Fill the space between a rigid metal strip on an exoskeleton's frame and the pelvic belt, so that the wearer's side never feels the strip. It must also hold the belt to the frame, and let go when the belt is pulled off.

The strip is 109 mm long and 16 mm wide with round ends, and carries hook tape on the side toward the belt. The strip stands nearly upright, and the belt's webbing, 50 mm wide, crosses only its upper half; below that the belt is padding alone, which ends about 6 mm above the strip's lower end. From the tape's face to the webbing there are 10 mm near the strip's top and 12 at its middle, where the belt curves in; to the padding below there are 14 to 18. Measured from the strip's middle, a rivet head 5.2 mm across stands at 0 and M4 button heads, 7.6 mm across, at 46.5 mm each way. The cushion stays on the belt for good. Sweat and daily pulling off are normal. Quantity: 400 a year.

Loop-faced foam does both jobs: its face grips the hook tape directly and its body pads the strip. It is 10 mm thick and so just fills the gap near the strip's top; at the middle the soft webbing gives the other 2 mm.

At 126 × 30 mm it overhangs the strip by about 8 mm at each end and 7 mm along each side, so no metal edge reaches the wearer. The 14 mm corners leave nearly round ends with no tip to peel up.

Three 10 mm holes, 46.5 mm apart, clear the rivet and both screw heads. Without them the heads would hold the loop face off the tape and make hard spots.

A steel-rule die cuts outline and holes in one stroke and is cheap enough for 400 a year. The back is bonded to the webbing, which covers only about 52 of its 126 mm. Left so, the lower half would be a loose flap, and each pulling off would tug it at the middle hole, where only 20 mm of the width is foam. It must therefore be bonded to the padding as well, which is soft and is drawn out the 4 to 8 mm to meet it. The cushion's last 15 mm hang below the padding and stay free; the tape stops short of the lower screw head, so nothing tugs them.

CAD program (build123d, mm):

```python
"""Hip cushion. Its loop face hooks on the tape of the metal strip, here called the anchor."""

import math
from build123d import *

BRIDGE_ANGLE = 156
ARM_ANGLE = 115
ARM_OFFSET = 18.5
ANCHOR_BRIDGE_S = 70
ANCHOR_ARM_S = 120
CUSHION_L, CUSHION_W, CUSHION_T, CUSHION_CORNER, CUSHION_HOLE = 126, 30, 10, 14, 10


def polar(radius, angle, z=0):
    return Vector(radius * math.cos(math.radians(angle)), radius * math.sin(math.radians(angle)), z)


def along(angle, distance, across=0, z=0):
    """A point on a frame that leaves the hip axis at that angle."""
    return polar(distance, angle, z) + polar(across, angle - 90)


ANCHOR_ENDS = [along(BRIDGE_ANGLE, ANCHOR_BRIDGE_S), along(ARM_ANGLE, ANCHOR_ARM_S, ARM_OFFSET)]
ANCHOR_L = (ANCHOR_ENDS[1] - ANCHOR_ENDS[0]).length

with BuildPart() as cushion:
    with BuildSketch():
        RectangleRounded(CUSHION_L, CUSHION_W, CUSHION_CORNER)
        with GridLocations(ANCHOR_L / 2, 0, 3, 1):
            Circle(CUSHION_HOLE / 2, mode=Mode.SUBTRACT)
    extrude(amount=CUSHION_T)

result = cushion.part
```
